The wiring of a robot arm rises through the middle of its turning waist, past a room full of grease and gears. This part stands still on the base and keeps grease and moving metal away from the wires, a loose bundle about 20 mm across that must be free to twist. Heights are from the floor: the base's deck lies from 52 to 72 mm and has a 60.08 mm bore, with a recess 63.2 mm across and 2.6 mm deep in its underside for a 60 × 2 O-ring. Round the recess are four M5 threads, 10 mm deep, on a 78 mm circle, at 45° to the robot's front. A reducer input with a 64 mm bore spins round the part at up to 900 rpm between 124 and 166 mm. A lip seal for a 60 mm shaft sits in the turret from 176 to 184 mm and turns 170° each way at up to 25 rpm. The dry room above has its floor at 195 mm. We need 400 a year.

The part is both a cable duct and the running surface of a seal, so I turn it from hollow C45 bar. The tube is 59.96 mm outside. That fits the deck's bore, suits the lip seal and leaves 2.0 mm round it inside the spinning input. At 25 rpm the seal rubs at only π × 60 × 25/60 = 79 mm/s, so I leave the steel unhardened. But turning leaves a fine helix that would carry grease past the lip, so the tube is plunge-ground from 174 to 186 mm above the floor, to Ra 0.2 to 0.8 µm.

A 51 mm bore gives the 20 mm bundle room to twist and leaves a 4.5 mm wall. The tube ends 198 mm above the floor, 3 mm proud of the dry room, so that oil lying there doesn't run down onto the wires.

The tube goes in from below, up through the lip seal. A 0.6 mm chamfer would leave its end 58.8 mm across, which can fold or cut the lip, so the top 5 mm is a cone down to 56 mm, with its edges rounded to 1 mm. The cone starts 193 mm above the floor, 9 mm clear of the seal.

At the foot, a flange 92 mm across and 5 mm thick bears on the deck's underside, with four M5 screws on a 78 mm circle. It closes the O-ring's recess, in which the tube squeezes the 2 mm cord to 1.6 mm.

The part in CadQuery (millimetres):

```python
"""Waist sleeve, upright; z = 0 is the deck's underside, 52 mm above the floor."""

import cadquery as cq

FIT = 0.04  # the tube is this much under 60 mm
LEAD = 0.6  # lead-in chamfer
CONE_D, CONE_L, CONE_EDGE = 56, 5, 1  # the tube's top, which opens the seal's lip: end diameter, length, rounding of its edges
CLEAR = {5: 5.5}

flange_d, bottom = 92, -5
tube_d, top = 60 - FIT, 146
bore_d = 51

outside = [
    (flange_d / 2 - LEAD, bottom),
    (flange_d / 2, bottom + LEAD),
    (flange_d / 2, -LEAD),
    (flange_d / 2 - LEAD, 0),
    (tube_d / 2, 0),
    (tube_d / 2, top - CONE_L),
    (CONE_D / 2, top),  # the cone takes the place of the top's chamfer
]
inside = [
    (bore_d / 2 + LEAD, bottom),
    (bore_d / 2, bottom + LEAD),
    (bore_d / 2, top - LEAD),
    (bore_d / 2 + LEAD, top),
]

sleeve = (
    cq.Workplane("XZ")
    .polyline(outside + inside[::-1])
    .close()
    .revolve(360, (0, 0, 0), (0, 1, 0))
)

# both edges of the cone
sleeve = (
    sleeve.edges("%CIRCLE")
    .filter(lambda e: e.Center().z > top / 2 and e.radius() > CONE_D / 2 - 0.1)
    .fillet(CONE_EDGE)
)

# screw holes
holes = (
    cq.Workplane("XY", origin=(0, 0, bottom))
    .polarArray(78 / 2, 45, 360, 4)
    .circle(CLEAR[5] / 2)
    .extrude(5)
)

result = sleeve.cut(holes)
```
